- Holds a glue valve exactly above a turning hollow spindle, so that the valve's shaft seal runs true.
- Datum: the valve's two fixing screws are at height 0 and x ±13; x = 0 is the spindle's axis (mm).
- Valve: flat back 19.5 behind the axis, M4 screws that reach 10 into the mount. A keyway in it hangs on a 4 mm pin at x 0, height -6, which stands out 3. At height -82 a bush in the valve runs on the spindle's 6 mm nose, with 0.06 play.
- Head plate: face 53 behind the axis; M4 threads at (-16, -21), (0, -21) and (0, 17); holes for 4 mm dowels at (-12, 18) and (12, -5).
- A shim, 0.5 nominal, goes between mount and plate to centre the valve.
- The valve must come off and return without new alignment.
- Load: 2 kg, lifted at up to 13 m/s². Glue and solvent.
- 300 a year.

Position matters more here than strength: 2 kg at 53 mm from the plate, lifted at 13 m/s², is only about 2.4 N m.

The distances fix the thickness at 53 - 19.5 - 0.5 = 33 mm. A solid block of 6061-T6, 38 x 52 mm in outline, is milled in two set-ups. Two dowels in its back locate it on the plate, and a third in its front carries the valve's keyway. That one pin does not stop the valve from turning: 0.25 mm of play round its screws would let the shaft seal swing out by over 1 mm. The valve's bush on the spindle holds it there, so the valve is lowered over both pin and spindle before its screws are tightened. The valve has its own two M4 threads, 12 mm deep, so it comes off while mount and shim stay where they are.

Screws through 33 mm would be long. The lower end is therefore cut down to an 8 mm foot for two of them, and the third sits at the bottom of a 25 mm deep counterbore. All three then clamp 8 mm of metal and can be the same length. The lower right corner is cut off at a slant.

The model, in build123d:

```python
"""Valve mount, lying on its back: X and Y are the datum's x and height, and Z runs from the mount's back face, at 0, forward to the valve."""

import math
from collections import namedtuple
from functools import cache
from build123d import *

DOWEL_L = 12
Z_TRAVEL = 100
OVERTRAVEL = 2
Z_SEAT = 319
BUFFER_H = 12
BLOCK_H = 24
Z_ENDS = (-124, 119)
SLIDE_T = 8
HEAD_T = 10
R_Y = 205
VALVE_BACK = 19.5
VALVE_SCREW_Z = 73
VALVE_SCREW_X = 13
KEY_Z = 67
KEY_OUT = 3
MOUNT_FOOT, MOUNT_STEP, SHIM_T = 8, -11, 0.5
DOWN = (0, 0, -1)
UP = (0, 0, 1)
STANDING = (Align.CENTER, Align.CENTER, Align.MIN)
COARSE = {3: 0.5, 4: 0.7, 5: 0.8, 6: 1}
CLEARANCE = {3: 3.4, 4: 4.5, 5: 5.5, 6: 6.6}
M4_HEAD = (8, 4.5)
DRILL_POINT = 140
PIN_PRESS = 0.015


def saddle_ends(walls, travel):
    """Ends of the slide that carries the head plate; the mount's size does not depend on them."""
    reach = travel / 2 + OVERTRAVEL + BUFFER_H
    return walls[0] + reach, walls[1] - reach


Saddle = namedtuple("Saddle", "ends middle inner outer height buffer")
Z_SADDLE = Saddle(saddle_ends(Z_ENDS, Z_TRAVEL), 0, 41, 52, 19, 15)
SLIDE_Y = Z_SEAT - BLOCK_H - Z_SADDLE.height
HEAD_FACE = SLIDE_Y - SLIDE_T - HEAD_T
R_REACH = HEAD_FACE - R_Y
MOUNT_T = R_REACH - VALVE_BACK - SHIM_T
Holes = namedtuple("Holes", "kind d at along depth blind pitch bore sink", defaults=(False, None, None, 0))


def clear(size, at, along, depth, **more):
    return Holes("drill", CLEARANCE[size], at, along, depth, **more)


def tapped(size, at, along, depth, blind=False, pitch=None, **more):
    return Holes("tap", size, at, along, depth, blind, pitch or COARSE[size], **more)


def dowel_seats(d, at, along, out):
    """Blind holes for pressed dowels that stand out so far."""
    return Holes("ream", d - PIN_PRESS, at, along, DOWEL_L - out, True, sink=d + 0.8)


def core_of(row):
    """Diameter and depth that are drilled for a row."""
    if row.kind == "tap":
        return round(row.d - row.pitch, 1), row.depth + 2 * row.pitch * row.blind
    if row.kind == "ream":
        return round(row.d - 0.2, 1), row.depth + 0.5 * row.blind
    return row.d, row.depth


def block(x0, x1, y0, y1, z0, z1, mode=Mode.ADD):
    with Locations(((x0 + x1) / 2, (y0 + y1) / 2, (z0 + z1) / 2)):
        Box(abs(x1 - x0), abs(y1 - y0), abs(z1 - z0), mode=mode)


def rods(d, at, along, length, mode=Mode.ADD):
    with Locations(*[Plane(p, z_dir=along) for p in at]):
        Cylinder(d / 2, length, align=STANDING, mode=mode)


def outline(*corners):
    """A face through corners (x, y) or (x, y, radius)."""
    points, arcs = [Vector(c[0], c[1]) for c in corners], []
    for k, (corner, here) in enumerate(zip(corners, points)):
        back, on = (points[k - 1] - here).normalized(), (points[(k + 1) % len(points)] - here).normalized()
        if len(corner) > 2:
            half = math.radians(back.get_angle(on)) / 2
            leg, rise = corner[2] / math.tan(half), corner[2] / math.sin(half) - corner[2]
            arcs.append([here + back * leg, here + (back + on).normalized() * rise, here + on * leg])
        else:
            arcs.append([here])
    edges = []
    for arc, following in zip(arcs, arcs[1:] + arcs[:1]):
        if len(arc) > 1:
            edges.append(Edge.make_three_point_arc(*arc))
        if (arc[-1] - following[0]).length > 1e-6:
            edges.append(Edge.make_line(arc[-1], following[0]))
    face = Face(Wire(edges))
    return face if face.normal_at().Z > 0 else -face


def prism(corners, plane, start, end, mode=Mode.ADD):
    with BuildSketch(plane.offset(start)) as sketch:
        add(outline(*corners))
    extrude(sketch.sketch, end - start, dir=plane.z_dir, mode=mode)


def cut_holes(table):
    for row in table.values():
        rods(row.d, row.at, row.along, row.depth, Mode.SUBTRACT)
        if row.blind:
            d, depth = core_of(row)
            if depth > row.depth:
                rods(d, row.at, row.along, depth, Mode.SUBTRACT)
            with Locations(*[Plane(p, z_dir=row.along).offset(depth) for p in row.at]):
                Cone(d / 2, 0, d / 2 / math.tan(math.radians(DRILL_POINT / 2)), align=STANDING, mode=Mode.SUBTRACT)
        if row.bore:
            rods(row.bore[0], row.at, row.along, row.bore[1], Mode.SUBTRACT)
        if row.sink:
            with Locations(*[Plane(p, z_dir=row.along) for p in row.at]):
                Cone(row.sink / 2, row.d / 2 - 0.1, (row.sink - row.d) / 2 + 0.1, align=STANDING, mode=Mode.SUBTRACT)


MOUNT_SCREWS = [(-16, -21), (0, -21), (0, 17)]
MOUNT_DOWELS = [(-12, 18), (12, -5)]
MOUNT_HOLES = {"foot": clear(4, [(x, y, MOUNT_FOOT) for x, y in MOUNT_SCREWS[:2]], DOWN, MOUNT_FOOT),
               "top": clear(4, [(*MOUNT_SCREWS[2], MOUNT_T)], DOWN, MOUNT_T, bore=(M4_HEAD[0], MOUNT_T - MOUNT_FOOT)),
               "valve": tapped(4, [(s * VALVE_SCREW_X, 0, MOUNT_T) for s in (-1, 1)], DOWN, 12, True),
               "key": dowel_seats(4, [(0, KEY_Z - VALVE_SCREW_Z, MOUNT_T)], DOWN, KEY_OUT),
               "dowel": dowel_seats(4, [(x, y, 0) for x, y in MOUNT_DOWELS], UP, 6)}
MOUNT_OUTLINE = [(-20, -27, 1), (6, -27, 2), (18, MOUNT_STEP, 2), (18, 25, 2), (-20, 25, 2)]


@cache
def make_valve_mount():
    with BuildPart() as mount:
        prism(MOUNT_OUTLINE, Plane.XY, 0, MOUNT_T)
        block(-25, 25, -30, MOUNT_STEP, MOUNT_FOOT, MOUNT_T, Mode.SUBTRACT)
        cut_holes(MOUNT_HOLES)
    return mount.part


result = make_valve_mount()
```
